The front panel of a laboratory sample changer is painted sheet with three lamps and a mains rocker switch. It needs a smooth, wipeable surface to carry the printed markings.

- Datum: the panel's lower left corner.
- Flat area: 378 mm long and 65 mm high; beyond it on the right the panel curves away.
- Lamps: 3 mm, in 3.1 mm holes, at 265, 295 and 325 mm from the left and 36 mm up.
- Switch: its bezel, 21 x 15 mm, lies on the panel, centred 346 mm from the left and 39 mm up. It is fitted and replaced from the front.
- Hands, solvent splashes and wiping; no load.
- The edge must not invite peeling.
- Needed: 150 a year.

Solvent wipes and fingers suggest polyester film, here 0.5 mm thick and self-adhesive. A laser cuts it to outline with all its openings, so 150 a year need no cutting die.

The film is 353 x 44 mm with fully round ends: there is no corner for a cloth to lift. It stops 11 mm short of the curve on the right, because stiff film glued over a bend would pull itself off.

Lamp holes of 4 mm leave about half a millimetre round each lamp, enough to lay the film by hand. The switch window is 21.6 x 15.6 mm, 0.3 mm wider than the bezel on every side. This is the tighter fit, so the film is laid round the fitted switch; set by the lamps alone, it could stray half a millimetre and lie in the bezel's way. The bezel therefore sits on the panel and not on the film, and the switch comes out without disturbing the overlay.

The part in FreeCAD (millimetres):

```python
"""Fascia overlay. The panel's lower left corner lies at x = 497, y = -50, z = 15; z is up, and the film's front looks to -y."""

import FreeCAD as App
import Part
from FreeCAD import Vector

OVERLAY_T = 0.5
OVERLAY_H = 42
BASE_Y = (-50, 410)
PANEL_Z = 51
PANEL_LAMPS = (762, 792, 822)
ROCKER_X = 843
FASCIA_OVERLAY_X, FASCIA_OVERLAY_Z = (511, 864), 47


def about(middle, pitch):
    return (middle - pitch / 2, middle + pitch / 2)


def slot(xs, zs, y):
    """A face with round ends, lying along x in the plane at y."""
    (x0, x1), (z0, z1) = xs, zs
    r = (z1 - z0) / 2
    middle = (z0 + z1) / 2
    a, b = Vector(x0 + r, y, z0), Vector(x1 - r, y, z0)
    c, d = Vector(x1 - r, y, z1), Vector(x0 + r, y, z1)
    outline = [
        Part.LineSegment(a, b),
        Part.Arc(b, Vector(x1, y, middle), c),
        Part.LineSegment(c, d),
        Part.Arc(d, Vector(x0, y, middle), a),
    ]
    return Part.Face(Part.Wire([g.toShape() for g in outline]))


def pane(xs, zs, radius, span):
    """A block through the span, with its corners rounded."""
    box = Part.makeBox(xs[1] - xs[0], span[1] - span[0], zs[1] - zs[0], Vector(xs[0], span[0], zs[0]))
    corners = [e for e in box.Edges if abs(e.tangentAt(e.FirstParameter).y) > 0.9]
    return box.makeFillet(radius, corners)


span = (BASE_Y[0] - OVERLAY_T, BASE_Y[0])
film = slot(FASCIA_OVERLAY_X, about(FASCIA_OVERLAY_Z, OVERLAY_H + 2), span[0]).extrude(Vector(0, OVERLAY_T, 0))
for x in PANEL_LAMPS:
    film = film.cut(Part.makeCylinder(4 / 2, OVERLAY_T, Vector(x, span[0], PANEL_Z), Vector(0, 1, 0)))
film = film.cut(pane(about(ROCKER_X, 21.6), about(PANEL_Z + 3, 15.6), 0.5, span))

result = film
Part.show(result)
```
